The compass of an underwater glider has to stand high under the hull's crown, away from batteries and switches. It weighs 15 g, measures 40 mm across the hull and 33 mm along it, and has two M3 holes 26 mm apart across the hull. Its underside belongs 80 mm above the hull's axis, centred. The support starts from the port lip of an electronics tray: the lip's outer face is upright, 80 mm to port of the axis, reaches from 2 mm below to 14 mm above it, and has 4.3 mm holes every 18 mm along the hull, 4 mm above the axis. The hull's bore has a radius of 101.6 mm, and a circuit board lies inboard of the lip, 30 mm up and 68 mm to port. The place is dry, and nothing magnetic may be added near the compass. Sixty a year.

A plain right-angled bracket would put its corner 82 mm out and 80 mm up, 115 mm from the axis and outside the hull. So I fold the sheet twice by 45 degrees. It rises from the lip, leans inward from 44 mm up, and then runs level under the compass. The leaning part stays within 94 mm of the axis and passes over the edge of the board.

The compass weighs almost nothing, and 2 mm sheet is ample. 5052 is non-magnetic and folds well at an inside radius of 2 mm. The blank is cut by laser with all its holes.

The width is 34 mm, just more than the compass, and the shelf ends level with the compass's far side. The foot covers the lip's full height, and two screws 18 mm apart keep the bracket from turning, which would show as a pitch error.

The part in CadQuery (millimetres):

```python
"""Compass bracket."""

import math
import cadquery as cq

MODULE_PITCH = 26
TRAY_W = 160
TRAY_Y = 12
TRAY_T = 2
TRAY_LIP = 16
TRAY_NOSE = 36
TRAY_LIP_HOLES, TRAY_LIP_HOLE_AT, TRAY_LIP_HOLE_D = [TRAY_NOSE + 12 + 18 * k for k in range(24)], 10, 4.3
COMPASS_BOLTS, COMPASS_Y, STAND_T, STAND_W, STAND_KNEE, STAND_END, STAND_BEND = TRAY_LIP_HOLES[8:10], 80, 2, 34, 44, 20, 45
Z_COMPASS = sum(COMPASS_BOLTS) / 2

STAND_X, STAND_FOOT = -TRAY_W / 2, TRAY_Y + TRAY_T - TRAY_LIP
STAND_SHOULDER = STAND_X + COMPASS_Y - STAND_T - STAND_KNEE
STAND_LIP_HOLES = (
    cq.Workplane("YZ", origin=(STAND_X - STAND_T, TRAY_Y + TRAY_T - TRAY_LIP_HOLE_AT, 0))
    .pushPoints([(0, z - Z_COMPASS) for z in COMPASS_BOLTS])
    .circle(TRAY_LIP_HOLE_D / 2)
    .extrude(STAND_T)
)
STAND_SHELF_HOLES = (
    cq.Workplane("XZ", origin=(0, COMPASS_Y, 0))
    .rarray(MODULE_PITCH, 1, 2, 1)
    .circle(3.4 / 2)
    .extrude(STAND_T)
)

# a third number rounds that corner
out, t = STAND_T * math.tan(math.radians(STAND_BEND / 2)), STAND_T
inner = [(STAND_X, STAND_FOOT), (STAND_X, STAND_KNEE, t), (STAND_SHOULDER, COMPASS_Y - t, t), (STAND_END, COMPASS_Y - t)]
outer = [(STAND_END, COMPASS_Y), (STAND_SHOULDER - out, COMPASS_Y, 2 * t), (STAND_X - t, STAND_KNEE + out, 2 * t), (STAND_X - t, STAND_FOOT)]

plate = cq.Workplane("XY").polyline([p[:2] for p in inner + outer]).close().extrude(STAND_W / 2, both=True)
for x, y, radius in (p for p in inner + outer if len(p) == 3):
    plate = plate.edges(cq.selectors.NearestToPointSelector((x, y, 0))).fillet(radius)

result = plate.cut(STAND_LIP_HOLES).cut(STAND_SHELF_HOLES)
```
